- Covers a turning shaft at the rear of a printer and closes the gap from there down to the bed.
- Datum: x from the machine's middle, y from its front face, z from the floor.
- Shaft along x at y 1227.5, z 330.5, with couplings 25 mm across, whose outer ends are at x ±496.
- Belt drives stand at both ends, inner faces at x ±505.5, rear faces at y 1265. Side decks leave only x ±490 free below z 290.
- Six frame posts have front faces at y 1199, with M4 threads at z 278, x ±85, ±255 and ±425.
- The rear panel's outer face is at y 1280; its top edge is at z 327.7.
- The bed's glass ends at y 1145. A corner stop for it needs a seat at z 225 and M3 threads at x 423 and 445, y 1163.
- Two leads, 6 and 3 mm, come up at x -470, y 1260.
- Moving parts pass above z 395.
- Mains wiring lies below, so it must be earthed.
- 200 a year.

One sheet can do both jobs if it is folded like a stair: a lip at the rear, a top over the shaft, a front wall against the posts and a shelf behind the glass. With a tab at each end, that takes five bends in 1 mm DC01, laser cut and powder coated. The folds also stiffen a piece a metre long.

The top is at z 368, which leaves 24 mm over the couplings. The front wall clears them by 16 mm. The shelf lies at z 225 and stops 5 mm behind the glass. Its two 4.2 mm holes take M3 clinch nuts for the corner stop.

The sheet is 1010 mm wide between the drives, but 979 mm below z 290.3, where the decks stand. Both fits leave 0.5 mm a side. The rear lip ends 0.3 mm above the panel, flush with its face. A 14 mm hole takes a grommet for the leads, and a 4.5 mm hole in the lip takes the earth screw. Round that hole the lip's inside is masked from the powder, so that the earth lug's toothed washer meets bare steel.

The drives end 14 mm short of the lip's inside. A plain stair would leave a slot 14 mm wide and 77 mm high open behind each drive, and a finger could reach the turning coupling through it. So the top has a tab 30 mm wide folded down at each end, from y 1245 to 1275 and down to z 291. It laps the drive by 20 mm and passes 5 mm behind the coupling. The gaps left, 4 mm to the lip and 1 mm to the deck, are too narrow for a finger. The tab stands 2.5 mm off the drive, because one degree of error in its bend moves its lower edge by 1.3 mm.

The model, in FreeCAD:

```python
"""Hood. Covers the cross shaft between the two drive ends, and closes the well at the rear."""

import math

import FreeCAD as App
import Part
from FreeCAD import Vector

DEPTH = 1280
SILL_Z = 225
DECK_Z = 290
HOOD_Z = 368
SHEET = 1
WELL_X = 490
REAR_Y = DEPTH - SHEET
HOOD_ROW = 278
HOOD_XS = range(-425, 426, 170)
GROMMET_HOLE = 14
HOOD_LEAD_AT = (-470, 1260)
TUBE = 40
POST_YS = (SHEET + TUBE / 2, REAR_Y - TUBE / 2)
STUB_Y = POST_YS[1] - TUBE
HOOD_Y = STUB_Y - TUBE / 2 - SHEET
GLASS = (830, 990, 5)
GLASS_Y = 650
STOP_HOLES = [(-30, -18), (-8, -18)]
HOOD_EARTH_AT = (370, 348)
MODULE = 65
HALF = MODULE / 2
MODULE_X = 538
HOOD_X = MODULE_X - HALF - 0.5
HOOD_LIP = 40
RELIEF = 2
TAB_X = HOOD_X - 2
TAB_YS = (1245, 1275)  # from behind the coupling to just short of the lip
CLEAR = {2.5: 2.9, 3: 3.4, 4: 4.5, 5: 5.5, 10: 11}
CLINCH = {3: (4.2, 6.3, 1.5), 4: (5.4, 7.9, 2)}  # hole, body, height
DOWN = Vector(0, 0, -1)
RIGHT = Vector(1, 0, 0)
BACK = Vector(0, 1, 0)
FRONT = Vector(0, -1, 0)


def block(x, y, z):
    return Part.makeBox(abs(x[1] - x[0]), abs(y[1] - y[0]), abs(z[1] - z[0]), Vector(min(x), min(y), min(z)))


def boss(points, way, d, length):
    return [Part.makeCylinder(d / 2, length, Vector(*p), way) for p in points]


def rounded(points, radii):
    """The edges of a line through the points, with its square corners rounded."""
    edges = []
    start = points[0]
    for before, corner, after, r in zip(points, points[1:], points[2:], radii):
        a = (before - corner).normalize()
        b = (after - corner).normalize()
        first = corner + a * r
        last = corner + b * r
        middle = corner + (a + b) * (r * (1 - math.sqrt(0.5)))
        edges.append(Part.LineSegment(start, first).toShape())
        edges.append(Part.Arc(first, middle, last).toShape())
        start = last
    edges.append(Part.LineSegment(start, points[-1]).toShape())
    return edges


def bent(line, normal, t=SHEET):
    """The section of a sheet that lies to the left of a line, seen against the normal, with an inside radius of one thickness."""
    ways = [(b - a).normalize() for a, b in zip(line, line[1:])]
    lefts = [normal.cross(w) for w in ways]
    other = [p + (a + b) * (t / (1 + a.dot(b))) for p, a, b in zip(line, lefts[:1] + lefts, lefts + lefts[-1:])]
    radii = [2 * t if left.dot(way) > 0 else t for left, way in zip(lefts, ways[1:])]
    other_radii = [3 * t - r for r in radii]
    edges = rounded(line, radii)
    edges.append(Part.LineSegment(line[-1], other[-1]).toShape())
    edges += rounded(other[::-1], other_radii[::-1])
    edges.append(Part.LineSegment(other[0], line[0]).toShape())
    return Part.Face(Part.Wire(edges))


STOP_SCREWS = [(GLASS[0] / 2 - x, GLASS_Y + GLASS[1] / 2 - y, SILL_Z) for x, y in STOP_HOLES]

section = [(DEPTH, HOOD_Z - HOOD_LIP), (DEPTH, HOOD_Z), (HOOD_Y, HOOD_Z), (HOOD_Y, SILL_Z), (GLASS_Y + GLASS[1] / 2 + 5, SILL_Z)]
part = bent([Vector(-HOOD_X, y, z) for y, z in section], RIGHT).extrude(RIGHT * (2 * HOOD_X))
for s in (-1, 1):
    part = part.cut(block((s * (WELL_X - 0.5), s * HOOD_X), (0, DEPTH), (0, DECK_Z + 0.3)))
    part = part.cut(block((s * (TAB_X - 4), s * HOOD_X), (TAB_YS[0] - RELIEF, TAB_YS[1] + RELIEF), (HOOD_Z - SHEET, HOOD_Z)))

# The top with a tab at each end, which keeps fingers off the couplings
section = [(TAB_X, DECK_Z + 1), (TAB_X, HOOD_Z), (-TAB_X, HOOD_Z), (-TAB_X, DECK_Z + 1)]
tabs = bent([Vector(x, TAB_YS[0], z) for x, z in section], FRONT).extrude(BACK * (TAB_YS[1] - TAB_YS[0]))
part = part.fuse(tabs).removeSplitter()

holes = boss([(x, HOOD_Y, HOOD_ROW) for x in HOOD_XS], BACK, CLEAR[4], SHEET)
holes += boss([(*HOOD_LEAD_AT, HOOD_Z)], DOWN, GROMMET_HOLE, SHEET)
holes += boss([(HOOD_EARTH_AT[0], DEPTH, HOOD_EARTH_AT[1])], FRONT, CLEAR[4], SHEET)
holes += boss(STOP_SCREWS, DOWN, CLINCH[3][0], SHEET)

result = part.cut(holes)
Part.show(result)
```
